An electrical cabinet, 810 mm deep, needs the end wall that carries its supply fittings and one of two doors.

Datum: y from the cabinet's back face, z from the hall floor, x inward from this wall's outer face, in mm.
- The wall stands on the floor plate at z 73 and ends under the roof at 1,833. The back panel's flange meets it at y = 30.
- The door, 18.5 kg and 650 wide, begins at x = 43. Its rear edge lies at y = 790 and must press 2 into a foam strip 11 wide and 6 thick. Two hinges, 60 long, are welded to the front at z 302 and 1,602.
- Floor and roof bring their own seal faces, which need the corners of the door opening free for 60.
- Cut-outs at y 650: M32 cable gland at z 300, 22 mm switch stem at z 1,500. At y 405: two fans with bodies 177 square, at z 350 and 1,650.
- Forty a year.

Wall, door post and seal face can be one sheet, so I fold them from 2 mm DC01 with three bends. The front return is 40 mm wide and takes the hinges. It then turns back 24 mm to a lip whose face lies at y = 786. A 6 mm foam strip on that lip reaches 792, so the door's edge sinks 2 mm into it.

The folds also make the post stiff. The door's weight acts 325 mm from the hinges, which stand 1,300 mm apart, so each sees only 18.5 x 9.81 x 325 / 1,300 = 45 N sideways.

The lip stops about 60 mm short at top and bottom, where the seal faces of floor and roof take over. The gland's and the switch's holes are 0.5 mm over size. The fans' openings are 177.5 mm square. At 177 mm, just the size of the fans' bodies, a powder coat of about 0.08 mm on each edge would leave them about 0.16 mm too tight; now the bodies keep about 0.34 mm of play.

The laser cuts every opening in the flat, before folding. The wall is welded to its neighbours and then powder coated.

The part in FreeCAD (millimetres):

```python
"""Cabinet rear end.

x runs from the cabinet's other end: this wall's outer face lies at x = 1390, and inward is -x.
"""

import math

import FreeCAD as App
import Part
from FreeCAD import Vector

SHEET, PLATE = 2, 3
SILL = 70
PANEL_THREAD = 22
CABINET_L, CABINET_W, CABINET_TOP = 1390, 810, 1835
CABINET_FOLD = 30
JAMB = 40
LIP_Y = CABINET_W - 26
LIP_W = 24
SUPPLY_THREAD = 32
FAN_OPENING = 177.5  # the fans' bodies are 177; the rest is for powder coat and play

# Places on the end face, as (y, z)
ISOLATOR = (650, 1500)
FANS = [(CABINET_W / 2, z) for z in (350, 1650)]
SUPPLY_GLAND = (650, 300)


def outline(corners):
    """A face through square corners (x, y, radius), rounded where the radius is not 0."""
    points = [Vector(x, y, 0) for x, y, radius in corners]
    turns = []
    for k, point in enumerate(points):
        radius = corners[k][2]
        if radius:
            back = (points[k - 1] - point).normalize()
            ahead = (points[(k + 1) % len(points)] - point).normalize()
            middle = point + (back + ahead) * (radius * (1 - math.sqrt(0.5)))
            turns.append([point + back * radius, middle, point + ahead * radius])
        else:
            turns.append([point])

    edges = []
    for turn, following in zip(turns, turns[1:] + turns[:1]):
        if len(turn) == 3:
            edges.append(Part.Arc(*turn).toShape())
        edges.append(Part.LineSegment(turn[-1], following[0]).toShape())
    return Part.Face(Part.Wire(edges))


def cabinet_end(x):
    jamb, lip = x - JAMB, LIP_Y + SHEET
    inside, outside = SHEET, 2 * SHEET  # bend radii
    near = [
        (jamb - LIP_W, lip, 0),
        (jamb, lip, inside),
        (jamb, CABINET_W, outside),
        (x, CABINET_W, outside),
        (x, CABINET_FOLD, 0),
    ]
    far = [
        (jamb - LIP_W, LIP_Y, 0),
        (jamb + SHEET, LIP_Y, outside),
        (jamb + SHEET, CABINET_W - SHEET, inside),
        (x - SHEET, CABINET_W - SHEET, inside),
        (x - SHEET, CABINET_FOLD, 0),
    ]
    bottom, top = SILL + PLATE, CABINET_TOP - SHEET
    profile = outline(near + far[::-1])
    profile.translate(Vector(0, 0, bottom))
    end = profile.extrude(Vector(0, 0, top - bottom))

    # The lip stops short of the sill and of the top
    for z in (SILL, CABINET_TOP - JAMB - LIP_W):
        notch = Part.makeBox(LIP_W + SHEET, 3 * SHEET, JAMB + LIP_W, Vector(jamb - LIP_W, LIP_Y, z))
        end = end.cut(notch)
    return end


def bore(d, spot):
    return Part.makeCylinder(d / 2, SHEET, Vector(CABINET_L - SHEET, *spot), Vector(1, 0, 0))


def fan_opening(spot):
    y, z = spot
    corner = Vector(CABINET_L - SHEET, y - FAN_OPENING / 2, z - FAN_OPENING / 2)
    box = Part.makeBox(SHEET, FAN_OPENING, FAN_OPENING, corner)
    return box.makeFillet(2, [e for e in box.Edges if e.Length < SHEET + 0.01])


part = cabinet_end(CABINET_L)
part = part.cut(bore(SUPPLY_THREAD + 0.5, SUPPLY_GLAND))
part = part.cut(bore(PANEL_THREAD + 0.5, ISOLATOR))
for place in FANS:
    part = part.cut(fan_opening(place))

result = part
Part.show(result)
```
